Two rows of cells stand side by side in a home battery module, and at each end a cross member on the floor anchors both rows by four M6 bolts from above, at 12.5 and 142.5 mm either side of its middle. The rows' end plates need a seat 14 mm above the floor's platforms, and the bolts' tips reach 8.4 mm below that seat; the platforms are flat from 14 to 156 mm either side of the middle, end 10.1 mm beyond the bolt line, and may not be pierced, and nobody can reach under the seat during assembly. Three times the cells' 31.5 kg is 927 N, or 116 N on each of eight bolts, and 200,000 members are needed a year.

The bolts need captive threads above a floor that stays whole, so this is a channel with its legs down, welded to the platforms. It is 1.5 mm DC01, pierced, bent and cut off in a progressive die, which suits 200,000 a year.

Its 14 mm height puts the seat where the end plates need it. The bolts' tips then stop 5.6 mm above the floor.

Four 8.7 mm holes take M6 clinch nuts, pressed in from below before welding. The channel is 20 mm wide, which leaves 14 mm of flat web between the inside bends for the nuts. It also keeps both legs on the platform, whose flat ends 10.1 mm from the bolt line.

The length is 308 mm, so each end stands 2 mm inside the flat. The two inner bolts, at 12.5 mm, lie over the gap between the platforms. There the legs work as a short bridge, which a flat strip on spacers would do poorly.

CAD program (build123d, mm):

```python
"""Beam."""

from build123d import *

sheet = 1.5
beam_l, beam_w, beam_h, clinch_d = 308, 20, 14, 8.7
row_y = 77.5
bolt_y = 65


def level(z):
    return Plane.XY.offset(z)


def drill(places, d, z0, z1, taper=0):
    with BuildSketch(level(z0)) as holes:
        with Locations(*places):
            Circle(d / 2)
    extrude(holes.sketch, z1 - z0, taper=taper, mode=Mode.SUBTRACT)


def channel(span, depth, t, run):
    """A channel along X with its legs hanging from z = 0, bent at a radius of one thickness."""
    with BuildPart() as p:
        with BuildSketch(Plane.YZ), Locations((0, -depth)):
            RectangleRounded(span, 2 * depth, 2 * t)
            RectangleRounded(span - 2 * t, 2 * (depth - t), t, mode=Mode.SUBTRACT)
        extrude(amount=run / 2, both=True)
        split(bisect_by=level(-depth))
    return p.part


beam_nuts = [s * row_y + y for s in (-1, 1) for y in (-bolt_y, bolt_y)]

with BuildPart() as p:
    add(channel(beam_w, beam_h, sheet, beam_l))
    drill([(y, 0) for y in beam_nuts], clinch_d, -sheet, 0)

result = p.part
```
